- Keeps fingers out of a slot in the side of a medical machine's plastic cover, while a moving pin passes through. 600 a year.
- Cover: ABS, 3 mm thick, flat here, leaning 3° inward toward the top. The slot is 234.5 x 17 mm with 3.5 mm corners.
- Datum: the slot's centre. The pin is 6.5 mm thick, stands level, and runs along the slot's middle from -86 to +109 mm.
- Behind the wall there are 2.5 mm of free depth before a moving post; outside, a shoulder on the pin passes 1.5 mm from the face.
- No opening may be 8 mm wide or more.
- It is wiped with disinfectant, sits near mains wiring, and carries no load but a pressing finger.

The slit has to be under 8 mm and still clear a 6.5 mm pin, so I make it 7.8 mm. With the wall's 3° lean, that leaves about half a millimetre above and below the pin. A brush or flexible lip would drag on the pin, so the guard is rigid.

It is routed from flame-retardant ABS sheet, the same plastic as the cover, so the two can be glued. Six hundred flat pieces don't need a mould.

The raised middle is 3 mm thick and fills the slot flush, with 0.2 mm of play all round, so nothing stands out toward the pin's shoulder. Behind it a 1.5 mm flange laps the cover by 8 mm on every side. That gives the glue its area, takes a finger's push, and stays inside the 2.5 mm of free depth. The slit is 230.5 mm long and ends nearly 3 mm past the pin at its further end.

The part in FreeCAD (millimetres):

```python
"""Slot guard."""

import FreeCAD as App
import Part
from FreeCAD import Vector

COVER_WALL = 3
SLOT_W = 17
SLOT_R = 3.5
SLOT_PAST = (31, 8)
TRAVEL_FROM, TRAVEL_TO = -39.5, 156
GUARD_SLIT, GUARD_T, GUARD_LAP, GUARD_PLAY, GUARD_END = 7.8, 1.5, 8, 0.2, 2  # under 8, IEC 60601-1 table 20
SLOT_L = TRAVEL_TO - TRAVEL_FROM + sum(SLOT_PAST)


def cut_out(length, width, radius, bottom, top):
    height = top - bottom
    box = Part.makeBox(length, width, height, Vector(-length / 2, -width / 2, bottom))
    corners = [e for e in box.Edges if e.BoundBox.ZLength > height / 2]
    return box.makeFillet(radius, corners)


GUARD_FLANGE = (SLOT_L + 2 * GUARD_LAP, SLOT_W + 2 * GUARD_LAP, 3)
GUARD_BOSS = (SLOT_L - 2 * GUARD_PLAY, SLOT_W - 2 * GUARD_PLAY, SLOT_R)
GUARD_OPENING = (SLOT_L - 2 * GUARD_END, GUARD_SLIT, SLOT_R)

guard = cut_out(*GUARD_FLANGE, -GUARD_T, 0)
guard = guard.fuse(cut_out(*GUARD_BOSS, 0, COVER_WALL))
guard = guard.cut(cut_out(*GUARD_OPENING, -COVER_WALL, 2 * COVER_WALL))

result = guard.removeSplitter()
Part.show(result)
```
